The flat deck of a warehouse robot lifts steel cage carts from below, and this part keeps them from sliding on it. The deck is 760 × 620 mm, its ends bowed to a 640 mm radius and its corners rounded to 80. Screws and tool holes that must stay open reach to 195 mm ahead of and behind the deck's middle. A cart of 600 kg rests on the pads by floor tubes 20 mm wide; it is accelerated at up to 2 m/s² and turned about the deck's centre with up to 400 N·m. Cart undersides can be oily, and no more than 5 mm of height is free. Each deck takes a pair, which makes 1,600 a year.

Friction has to do the holding. Accelerating at 2 m/s² asks for a coefficient of 2 / 9.81 = 0.2, which rubber on clean painted steel should exceed; on oily steel it is to be tested. NBR is chosen because it stands oil.

Turning asks for grip far from the centre, so each pad covers one end of the deck. It starts 205 mm from the middle, just clear of the screws and tool holes, and follows the deck's outline 8 mm inside its edge. With the grip some 280 mm out, 400 N·m needs a coefficient of about 0.24.

The pad is 3 mm thick, so the cart rests on rubber alone and the deck's bare middle stays clear of it. A flat shape with 10 mm inner corners comes off a steel-rule die in one stroke, and the pad is bonded on.

The model, in build123d:

```python
"""Grip pad."""

import math
from build123d import *

SIDES = (1, -1)  # left and right, or front and rear
DECK_L, DECK_W, DECK_BOW, DECK_R = 380, 310, 640, 80
GRIP_T, GRIP_X, GRIP_INSET = 3, 205, 8


def bowed(half_l, half_w, bow, corner):
    """An oblong with bowed ends and round corners."""
    x = half_l - bow + math.sqrt(bow**2 - half_w**2)
    with BuildSketch() as plan:
        with BuildLine():
            for s in SIDES:
                ThreePointArc((s * x, -s * half_w), (s * half_l, 0), (s * x, s * half_w))
                Line((s * x, s * half_w), (-s * x, s * half_w))
        make_face()
        fillet(plan.vertices(), corner)
    return plan.sketch


with BuildPart() as pad:
    with BuildSketch() as outline:
        add(bowed(DECK_L - GRIP_INSET, DECK_W - GRIP_INSET, DECK_BOW - GRIP_INSET, DECK_R - GRIP_INSET))
        split(bisect_by=Plane.YZ.offset(GRIP_X), keep=Keep.TOP)
        fillet(outline.vertices().group_by(Axis.X)[0], 10)
    extrude(amount=GRIP_T)

result = pad.part
```
